On a moving gantry bridge this plate carries the end of a cable chain and leads its cables inward to the bridge, 60 plates a year. It rests on a block 82 x 28 mm with four M5 screws 22 mm apart; from that block's middle, the chain's end bracket has two M4 screws 111 and 173 mm outward and 7 mm forward, a cable clamp has two M4 screws 72 mm outward, 66 and 150 mm rearward, two earth lugs need M4 threads 17 mm outward and 8 mm inward, both 96.5 mm rearward, and a connector clip needs one 41 mm outward, 146 mm rearward. Chain and cables load it with some 20 N, and another carriage passes 45 mm inward of the block's middle.

This is a flat shelf with many threads and little load, so I laser cut it from 5052 sheet, then drill and tap it in a jig.

At 6 mm thick, an M4 thread through the plate has over eight turns and needs no nut underneath.

The chain's middle is about 100 mm beyond the block's edge: 20 N x 0.1 m = 2 N m. Even if only the 28 mm over the block carried it, that is 12 MPa.

The outline is a polygon round the holes, from 189 mm outward to 41 mm inward, which stays 4 mm clear of the passing carriage. Behind the block the inner edge steps back 10 mm, where the cables turn down over it. The outer rear corner is cut off, and all corners have a 3 mm radius.

The block's four M5 screws pass through the deck and hold both.

The model, in build123d:

```python
"""Chain deck. The origin is the machine's middle, at the height of the deck's underside: the block's middle is at x = -393, y = 158. Outward is -X, rearward +Y."""

import math
from typing import NamedTuple
from build123d import *

LEFT, RIGHT = -1, 1
SIDES = (LEFT, RIGHT)
UP = (0, 0, 1)
FRONT, BACK = (0, -1, 0), (0, 1, 0)
HANGING = (Align.CENTER, Align.CENTER, Align.MAX)
PITCH = {3: 0.5, 4: 0.7, 5: 0.8, 6: 1, 8: 1.25, 10: 1.5, 16: 2}
CLEARANCE = {3: 3.4, 4: 4.5, 5: 5.5, 6: 6.6, 8: 9, 10: 11}
COUNTERBORE = {3: 6.5, 4: 8, 5: 10, 6: 11, 10: 18}
LEAD_IN = 0.5
SHOULDER = 2  # depth of the seats that align the rails
GRANITE_T = 110
GRANITE_Z = 45  # height on its levelling feet
TABLE_Z = GRANITE_Z + GRANITE_T
CLEAR_W = 700  # the tool plate's width and travel, with overtravel and an absorber's stroke at each end
BEAM_L = 880
RISER_H = 175
BEAM_Z = TABLE_Z + RISER_H
RAIL_SEAT = 110
GROOVE_FLOOR = 96
Y_POSE, X_POSE = 25, -58  # from mid-stroke


class Rail(NamedTuple):
    """Catalogue sizes of a profile rail and its ball block, ISO 12090."""

    length: float
    width: float
    height: float
    waist: float
    screw: int
    hole: float
    head: float
    sink: float
    block_top: float
    block_gap: float
    block_w: float
    block_l: float
    capped_l: float
    holes_along: float
    holes_across: float


Y_RAIL = Rail(BEAM_L, 20, 17.5, 14.6, 5, 6, 9.5, 8.5, 30, 4.6, 44, 50.5, 77.5, 36, 32)
X_RAIL = Rail(650, 15, 15, 11, 4, 4.5, 7.5, 5.3, 28, 4.3, 34, 39.4, 61.4, 26, 26)
CARRIAGE_H = 51
CARRIAGE_LEVEL = RAIL_SEAT + Y_RAIL.block_top - SHOULDER  # underside, above the beam's foot
CARRIAGE_Z = BEAM_Z + CARRIAGE_LEVEL
CARRIAGE_TOP = CARRIAGE_Z + CARRIAGE_H
STRIKER_DROP = CARRIAGE_LEVEL - GROOVE_FLOOR
BRIDGE_D = 120
BRIDGE_H = 95
BRIDGE_Y = 20
EAR_LEVEL = 93
BRIDGE_Z = CARRIAGE_TOP - EAR_LEVEL
SEAT_U, SEAT_Y = 43, BRIDGE_Y + BRIDGE_D / 2 - Y_POSE  # middle of an ear's seat on its carriage
SEAT_X = CLEAR_W / 2 + SEAT_U
GUSSET_W = 28
GUSSET_H = 15
GUSSET_SCREWS = (-33, -11, 11, 33)
JACK_L = 30
PAD_T = 2
GUSSET_OFFSET = BRIDGE_D / 2 + PAD_T + JACK_L - GUSSET_W / 2
TOP_LEVEL = BRIDGE_H + STRIKER_DROP  # underside of the top plate
TOP_FOOT_H = TOP_LEVEL - (BRIDGE_H - SHOULDER + X_RAIL.block_top)
CRADLE_T = 2
CRADLE_SCREW = 39
MOTOR_D, TRUNK_D, ENCODER_D, THERMO_D, EARTH_D, LIMIT_D = 6, 6, 4, 4, 4, 3
TOOL_LINE_D = 6  # both chains and their clamps keep a way free for the tool's cable and one for its air hose
Y_LINES = {
    "Y1 motor": (MOTOR_D, 34), "Y2 motor": (MOTOR_D, 26.5), "X motor": (MOTOR_D, 19), "earth": (EARTH_D, 11.5),
    "trunk": (TRUNK_D, -13), "Y2 encoder": (ENCODER_D, -20), "X encoder": (ENCODER_D, -26), "Y1 encoder": (ENCODER_D, -32),
}
Y_LANES = {**Y_LINES, "tool air": (TOOL_LINE_D, 4.5), "tool cable": (TOOL_LINE_D, -5)}


class Chain(NamedTuple):
    """An energy chain laid in a U: `curled` hinges make the half turn, `lying` links rest on the shelf below."""

    name: str
    rise: float
    curled: int
    links: int
    lying: int
    height: float
    width: float
    cheek: float
    bar: float
    separator: float
    lanes: dict

    @property
    def angle(self):
        return 180 / self.curled

    @property
    def pitch(self):
        return self.rise * math.tan(math.radians(self.angle / 2))

    @property
    def lag(self):
        """How far the moving end's pin lies behind the fixed one."""
        return (self.links - self.curled + 1 - 2 * self.lying) * self.pitch

    @property
    def sole(self):
        return self.height / 2 + LINK_PLAY

    @property
    def end_l(self):
        return self.height / 2 + 33

    @property
    def screws(self):
        return [(self.height / 2 + 13, s * (self.width / 2 - 14)) for s in SIDES]


Y_CHAIN = Chain("Y", 240, 10, 19, 5, 40, 90, 3, 18, 0, Y_LANES)
LINK_PLAY = 0.2
Y_CHAIN_X, Y_CHAIN_PIN = -535, 118
DECK_T = 6
DECK_OUTLINE = [(-582, 144), (-352, 144), (-352, 176), (-362, 186), (-362, 318), (-490, 318), (-582, 200)]
DECK_TOP = CARRIAGE_TOP + GUSSET_H + DECK_T
DECK_CLAMP, DECK_EARTH_X, DECK_COUPLING = (-465, 266), (-410, -385), (-395, 304)
SHELF_CLAMP_Y = 300
SHELF_TOP = DECK_TOP - Y_CHAIN.rise
ARM_T = 6
ARM_COUPLING_X = 32
ARM_COUPLINGS = {"X thermo": 15, "X encoder": 32, "X motor": 49}
CLAMP_H = 10
CHAIN_CLAMP_SCREWS = (-42, 42)
BOARD_Z = 38
SIDE_HEADERS = {"thermo": 9.5, "limit +": 0, "limit -": -9.5}  # along each short edge of a circuit board on the bridge
REAR_LANES = {  # the Y2 lines along the back of the bridge, by height
    "Y2 motor": (MOTOR_D, 75), "Y2 encoder": (ENCODER_D, 61),
    **{f"Y2 {name}": (THERMO_D if name == "thermo" else LIMIT_D, BOARD_Z + at) for name, at in SIDE_HEADERS.items()},
}
REAR_COUPLING_X = 183


class Holes(NamedTuple):
    """Like holes in one face: `way` points out of the face, `spots` are their mouths."""

    kind: str
    way: tuple
    spots: list
    size: float
    depth: float
    through: bool = True
    sink: float = 0
    pitch: float = 0


def tapped(way, spots, thread, depth, through=False, pitch=None):
    return Holes("tap", way, spots, thread, depth, through, pitch=pitch or PITCH[thread])


def cleared(way, spots, thread, depth, sink=0):
    return Holes("clear", way, spots, thread, depth, sink=sink)


def frame(origin, z=UP, x=None):
    """A place with the given z axis and, if it matters, x axis."""
    return Plane(origin, x_dir=x or ((0, 1, 0) if abs(Vector(z).X) > 0.5 else (1, 0, 0)), z_dir=z).location


def point(place, spot):
    return tuple(round(v, 4) for v in (place * Pos(*spot)).position)


def under(places, holes):
    """Where the holes of a piece at these places come out on the piece beneath it."""
    return [point(p, Vector(s) - Vector(holes.way) * holes.depth) for p in places for s in holes.spots]


def level(spots, z, x=0, y=0):
    return [(x + a, y + b, z) for a, b in spots]


CRADLE_HOLES = {"screw": cleared(UP, [(-CRADLE_SCREW, 0, CRADLE_T)], 4, CRADLE_T)}
CHAIN_CLAMP_HOLES = {"screws": cleared(UP, [(0, y, CLAMP_H) for y in CHAIN_CLAMP_SCREWS], 4, CLAMP_H)}
ON_BRIDGE = Pos(0, BRIDGE_Y, BRIDGE_Z)
ON_SLIDE = ON_BRIDGE * Pos(X_POSE, 0, 0)
DECK = Pos(0, 0, DECK_TOP - DECK_T)
TOP_PLATE = ON_SLIDE * Pos(0, 0, TOP_LEVEL)
ARM = TOP_PLATE * Pos(0, BRIDGE_D, -TOP_FOOT_H)
CHAIN_CLAMPS = [frame((Y_CHAIN_X, SHELF_CLAMP_Y, SHELF_TOP), x=FRONT), frame((*DECK_CLAMP, DECK_TOP), x=(-1, 0, 0))]
COUPLINGS = {
    "Y1 encoder": ("Encoder", "bridge", Pos(*DECK_COUPLING, DECK_TOP)),
    "Y2 encoder": ("Encoder", "bridge", ON_BRIDGE * frame((REAR_COUPLING_X, BRIDGE_D, REAR_LANES["Y2 encoder"][1]), BACK)),
    **{name: (kind, "carriage", ARM * Pos(ARM_COUPLING_X, ARM_COUPLINGS[name], ARM_T))
       for name, kind in (("X thermo", "Signal"), ("X encoder", "Encoder"), ("X motor", "Power"))},
}


def cradle_spots(place, *names):
    """Where the clips of these couplings are screwed to the piece at this place."""
    return under([place.inverse() * COUPLINGS[name][2] for name in names], CRADLE_HOLES["screw"])


Y_CHAIN_SCREWS = [(Y_CHAIN_X + b, Y_CHAIN_PIN + a) for a, b in Y_CHAIN.screws]
DECK_HOLES = {
    "screws": cleared(UP, [(x - SEAT_X, Y_POSE + SEAT_Y + GUSSET_OFFSET, DECK_T) for x in GUSSET_SCREWS], 5, DECK_T),
    "chain screws": tapped(UP, level(Y_CHAIN_SCREWS, DECK_T), 4, DECK_T, through=True),
    "earth screws": tapped(UP, [(x, DECK_CLAMP[1] - Y_LANES["earth"][1], DECK_T) for x in DECK_EARTH_X], 4, DECK_T, through=True),
    "coupling clip": tapped(UP, cradle_spots(DECK, "Y1 encoder"), 4, DECK_T, through=True),
    "clamp screws": tapped(UP, under([DECK.inverse() * CHAIN_CLAMPS[1]], CHAIN_CLAMP_HOLES["screws"]), 4, DECK_T, through=True),
}


def cut_holes(patterns):
    """Cuts hole patterns into the part that is being built. Blind holes are drilled past their thread or fit."""
    for holes in patterns.values():
        with Locations(*[frame(spot, holes.way) for spot in holes.spots]):
            diameter = CLEARANCE[holes.size] if holes.kind == "clear" else holes.size
            Cylinder(diameter / 2, holes.depth, align=HANGING, mode=Mode.SUBTRACT)
            if holes.sink:
                Cylinder(COUNTERBORE[holes.size] / 2, holes.sink, align=HANGING, mode=Mode.SUBTRACT)
            if holes.kind == "ream":
                Cone(diameter / 2, diameter / 2 + LEAD_IN, LEAD_IN, align=HANGING, mode=Mode.SUBTRACT)
            if not holes.through:
                core, depth = pilot(holes)
                Cylinder(core / 2, depth, align=HANGING, mode=Mode.SUBTRACT)


def pilot(holes):
    """Diameter and depth of the hole that is drilled before tapping or reaming."""
    if holes.kind == "tap":
        return round(holes.size - holes.pitch, 1), holes.depth + 3 * holes.pitch
    return holes.size - 0.2, holes.depth + 1


with BuildPart() as deck:
    with BuildSketch() as outline:
        Polygon(*DECK_OUTLINE, align=None)
        fillet(outline.vertices(), DECK_T / 2)
    extrude(amount=DECK_T)
    cut_holes(DECK_HOLES)

result = deck.part
```
